In a vacuum pump that may not be oiled, this rotor carries the sliding vanes round an off-centre bore at 1,440 rpm. Positions in mm from its motor-end face.
- Cylinder: cast iron, bore 142 × 240, its axis 11 off the rotor's. Cold gaps: 0.1 at the nearest point of the bore, 0.1 at the motor end, 0.3 at the service end. The rotor may run 110 K hotter than the cylinder.
- Vanes: six, graphite, 50 high, 3.9 thick, 239.6 long. They slide out by centrifugal force, keep about half their height held at full reach, and are changed from the service end.
- Steel shaft: shoulder 48 across, ending at 8; seat 42.04 from 8 to 50; seat 41.04 from 190 to 239. It brings 26.5 N m, and the rotor goes on from its service end.
- 2,000 rotors a year.

Vanes 50 mm high don't fit in radial slots: from the outside to the shaft's bore there are only 59.9 − 21 = 38.9 mm. I set the six slots 28 mm off the axis, so that they run past the shaft. About 5 mm of iron remains between slot and bore, and 1.6 mm over the 8 mm recess for the shaft's shoulder.

The slots are 4 mm wide, which leaves the vanes 0.1 mm of play, and open at both ends, so the vanes draw out lengthwise.

The gaps give 119.8 mm across and 239.6 mm long. Iron keeps them when hot: 240 × 0.000011 × 110 = 0.29 mm of growth, within the 0.3 mm at the free end.

The bore steps from 42 to 41 mm for the last 50 mm. Heated, the rotor drops over the smaller seat freely and shrinks onto both. It is turned from bar and slit. The outside is ground on the shaft, so that it runs true, and the rotor is balanced.

The part in OpenSCAD (millimetres):

```openscad
// Rotor.

$fn = 192;
eps = 0.01;

CYL_L = 240;
BORE = 142;
OFFSET = 11;
// Cold gaps: at the nearest point of the bore, at the motor end, and at the service end, where the rotor has room to grow
SEAL_GAP = 0.1;
END_GAP = 0.1;
FREE_GAP = 0.3;
ROTOR_D = BORE - 2 * OFFSET - 2 * SEAL_GAP;
ROTOR_L = CYL_L - END_GAP - FREE_GAP;
ROTOR_BORES = [41, 42];
SHOULDER_D = 48;
SHOULDER_L = 8;
VANES = 6;
SLOT_W = 4;
SLOT_OFF = 28;
SLOT_ROOT = 2.5;
SEAT_L = 50;

// The recess for the shaft's shoulder, the lead-in to the bore, and the wider bore up to the seat.
module rotor_mouth() {
    recess = SHOULDER_D / 2 + 0.5;
    seat = ROTOR_BORES[1] / 2;
    rotate_extrude()
        polygon([
            [0, -eps],
            [recess, -eps],
            [recess, SHOULDER_L],
            [seat + 1, SHOULDER_L],
            [seat, SHOULDER_L + 2],
            [seat, ROTOR_L - SEAT_L],
            [0, ROTOR_L - SEAT_L]
        ]);
}

module rotor() {
    difference() {
        linear_extrude(height = ROTOR_L)
            difference() {
                circle(d = ROTOR_D);
                circle(d = ROTOR_BORES[0]);
                for (i = [0 : VANES - 1])
                    rotate(i * 360 / VANES)
                        translate([SLOT_ROOT, SLOT_OFF - SLOT_W / 2])
                            square([ROTOR_D, SLOT_W]);
            }
        rotor_mouth();
    }
}

rotor();
```
